Small driving pulley of a shaker's belt drive, which also carries the speed sensor's disc. Datum: motor axis; z=0 is the pulley's lower face.

- Motor shaft: 5 mm, ending at z=12, with a flat 0.5 deep from z=2 upwards, facing +x.
- Belt: round, 3 mm, its centre at z=3. The driven pulley has a pitch diameter of 120 mm and must turn five times slower.
- Sensor disc, 0.5 mm thick, lies against the lower face. It is held by two M2.5 x 5 screws from below at y=±7.
- Torque 48 N mm, up to 3,000 rpm, for days.
- It must come off the shaft for service, and nothing may touch the belt but the groove.

The yearly need is 2,000.

Five to one from 120 mm gives a pitch diameter of 24 mm. The belt then pulls with only 48 / 12 = 4 N, so aluminium 6061 is strong enough, and the piece is turned from bar in one setting with groove and bore true to each other.

The groove is a U as wide as the belt, with its round floor centred on the pitch circle and 1.5 mm of rim on each side. That makes the wheel 27 mm across and 6 thick.

A set screw in the groove would cut the belt. A hub, 20 mm across and 6 high, carries an M3 screw at z=9 instead, where it meets the shaft's flat. The hub ends level with the shaft.

The disc's M2.5 threads are blind, 6 mm deep, and leave 2.2 mm of metal below the groove's floor.

CAD program (FreeCAD, mm):

```python
"""Motor pulley."""

import FreeCAD as App
import Part
from FreeCAD import Vector

PULLEY_W = 6
MOTOR_PULLEY_D = 24
BELT_D = 3
MOTOR_SHAFT = 5
HUB_D = 20
HUB_H = 6
DISC_SCREWS = [Vector(0, -7, 0), Vector(0, 7, 0)]
X = Vector(1, 0, 0)
Z = Vector(0, 0, 1)


def ring(outer, bore, height):
    return Part.makeCylinder(outer / 2, height).cut(Part.makeCylinder(bore / 2, height))


def blind_thread(d, tapped, drilled):
    """The room of a blind tapped hole, from z = 0 down."""
    core = {2.5: 2.05, 3: 2.5, 4: 3.3, 5: 4.2}[d] / 2
    profile = Part.makePolygon([
        Vector(0, 0, 0),
        Vector(0, 0, -drilled - 0.6 * core),
        Vector(core, 0, -drilled),
        Vector(core, 0, -tapped),
        Vector(d / 2, 0, -tapped),
        Vector(d / 2, 0, 0),
        Vector(0, 0, 0),
    ])
    return Part.Face(profile).revolve(Vector(0, 0, 0), Z, 360)


def pulley(pitch_d, bore):
    rim = (pitch_d + BELT_D) / 2
    low = Vector(pitch_d / 2, 0, (PULLEY_W - BELT_D) / 2)
    high = Vector(pitch_d / 2, 0, (PULLEY_W + BELT_D) / 2)
    sides = Part.makePolygon([
        low,
        Vector(rim, 0, low.z),
        Vector(rim, 0, 0),
        Vector(bore / 2, 0, 0),
        Vector(bore / 2, 0, PULLEY_W),
        Vector(rim, 0, PULLEY_W),
        Vector(rim, 0, high.z),
        high,
    ])
    groove = Part.Arc(high, Vector((pitch_d - BELT_D) / 2, 0, PULLEY_W / 2), low).toShape()
    profile = Part.Wire(sides.Edges + [groove])
    return Part.Face(profile).revolve(Vector(0, 0, 0), Z, 360)


SET_SCREW = Vector(MOTOR_SHAFT / 2 - 0.5, 0, PULLEY_W + HUB_H / 2)

wheel = pulley(MOTOR_PULLEY_D, MOTOR_SHAFT)
# the hub takes the set screw, clear of the belt
hub = ring(HUB_D, MOTOR_SHAFT, HUB_H).translated(Vector(0, 0, PULLEY_W))
wheel = wheel.fuse(hub).removeSplitter()

thread = blind_thread(2.5, 6, 8).rotated(Vector(0, 0, 0), X, 180)
for p in DISC_SCREWS:
    wheel = wheel.cut(thread.translated(p))
wheel = wheel.cut(Part.makeCylinder(1.5, MOTOR_PULLEY_D, SET_SCREW - X, X))  # M3

result = wheel
Part.show(result)
```
